We need a cover for the drive on each arm of a toy drone. Take the rotor shaft as axis, the shell seam as z = 0 and x outward along the arm.

A bearing tube, 6.9 mm across, ends at z = 20.3. A 3.5 mm shaft collar turns above it. The motor is 8.5 mm in diameter, stands at x = −12.6 and ends at z = 17.2. A slit nylon sleeve, 10 mm across, grips it up to z = 9.2. Its two 0.7 mm leads arch over its top to z = 19.8 and go down behind it. The motor must not climb out of its gear mesh.

The cover comes up through the pod's deck, which lies between z = 4 and 5, and must be held once the shells are closed. The propeller's hub, 6 mm across, turns above the collar from z = 21.8 up, and its blades sweep past at z = 23. The motor sheds 1.3 W in hover. Quantity: 360,000 a year.

The space under the propeller's hub decides the height. The cap ends at z = 21.5, 0.3 mm below the hub and about 1.5 mm below the blades, and its 1.2 mm roof rests on the bearing tube.

In plan it is a keyhole: a small round at the shaft, a larger one round the motor and leads, and a waist between. The 1 mm walls lean 2° so that the ABS moulding leaves its tool easily. The round at the motor has a radius of 6.1 mm at the top, so that they pass the top of the motor's sleeve with 0.3 mm a side. A radius of 5.8 mm would leave only 0.02 mm, and the motor spreads the sleeve by more than that. The upper shell's designer is asked to widen the deck's opening to suit, by 0.3 mm round the motor, and to move the nearest vent on each side 0.2 mm outward: otherwise only 0.4 mm of deck is left between vent and opening.

A 1 mm flange sits under the deck. Deck and tube hold the cap between them, so it needs no screw. Two small posts inside end 0.3 mm above the motor: they don't load it, but it can't rise out of mesh.

The collar turns in a 4.2 mm hole. Three round holes and two slots in the roof let the motor's heat out. The gate goes on the flange, where it is hidden.

CAD program (build123d, mm):

```python
"""Motor cap."""

import math
from build123d import *

WALL = 1.0
DRAFT = 1.0
DECK = 5
MOTOR_L = 20
PLATE_Z = -4
PLATE_T = 1.2
MOTOR_Z = PLATE_Z + PLATE_T
TUBE_TOP = 20.3
COLLAR_D = 3.5
CAP_TOP, CAP_WALL, CAP_DRAFT, CAP_EDGE_R = 21.5, 1.0, 2, 1.1
CAP_NECK, CAP_BULB, CAP_BULB_AT, CAP_WAIST_R, CAP_FLANGE = 4.6, 6.1, 13.4, 30, 6.1  # the bulb clears the motor's sleeve by 0.3 a side
CAP_FOOT = DECK - WALL - CAP_WALL
CAP_HOLES = [(-15.4, 2.8, 2.1), (-15.4, -2.8, 2.1), (-15.2, 0, 1.3)]
CAP_SLOTS = [(-5.9, 4.8), (-8.8, 3.6)]
CAP_POST, CAP_POST_GAP = (-11.8, 2.7), 0.3


def slope(degrees):
    return math.tan(math.radians(degrees))


def cone(d, z0, z1, at=(0, 0), draft=DRAFT):
    """A round boss or pin, d across at z0, that widens by its draft toward z1."""
    base, length = Plane((*at, z0), z_dir=(0, 0, z1 - z0)), abs(z1 - z0)
    return Solid.make_cone(d / 2, d / 2 + length * slope(draft), length, base) if draft else Solid.make_cylinder(d / 2, length, base)


def cap_plan(z, grow=0.0):
    """The cap's keyhole outline at a height: a round at the shaft, a round at the motor, and a waist between."""
    grow += (CAP_TOP - z) * slope(CAP_DRAFT)
    near, far = CAP_NECK + CAP_WAIST_R, CAP_BULB + CAP_WAIST_R
    x = (near**2 - far**2 + CAP_BULB_AT**2) / (2 * CAP_BULB_AT)
    waist, bulb = Vector(-x, math.sqrt(near**2 - x**2)), Vector(-CAP_BULB_AT, 0)
    a, b = waist.normalized() * (CAP_NECK + grow), bulb + (waist - bulb).normalized() * (CAP_BULB + grow)
    with BuildSketch(Plane.XY.offset(z)) as plan:
        with BuildLine():
            ThreePointArc((a.X, -a.Y), (CAP_NECK + grow, 0), a)
            ThreePointArc(b, (-CAP_BULB_AT - CAP_BULB - grow, 0), (b.X, -b.Y))
            for way in (1, -1):
                ThreePointArc((a.X, way * a.Y), (waist.X, way * (waist.Y - CAP_WAIST_R + grow)), (b.X, way * b.Y))
        make_face()
    return plan.sketch


def cap_body(inset=0.0):
    with BuildPart() as body:
        extrude(cap_plan(CAP_FOOT, -inset), (TUBE_TOP if inset else CAP_TOP) - CAP_FOOT, dir=(0, 0, 1), taper=CAP_DRAFT)
        if not inset:
            fillet(body.faces().sort_by(Axis.Z)[-1].edges(), CAP_EDGE_R)
    return body.part


with BuildPart() as cap:
    add(cap_body())
    # flange under the deck
    with BuildSketch(Plane.XY.offset(CAP_FOOT)):
        with Locations((-3, 0)):
            SlotCenterToCenter(6, 2 * CAP_FLANGE)
    extrude(amount=CAP_WALL)
    add(cap_body(CAP_WALL), mode=Mode.SUBTRACT)
    # two posts that keep the motor down in its mesh
    add([cone(1.3, MOTOR_Z + MOTOR_L + CAP_POST_GAP, TUBE_TOP, (CAP_POST[0], way * CAP_POST[1])) for way in (1, -1)])
    # shaft hole, cooling holes and slots
    with BuildSketch(Plane.XY.offset(TUBE_TOP - 1)):
        Circle(COLLAR_D / 2 + 0.35)
        for x, y, d in CAP_HOLES:
            with Locations((x, y)):
                Circle(d / 2)
        for x, length in CAP_SLOTS:
            with Locations((x, 0)):
                SlotOverall(length, 1.1, rotation=90)
    extrude(amount=5, mode=Mode.SUBTRACT)

result = cap.part
```
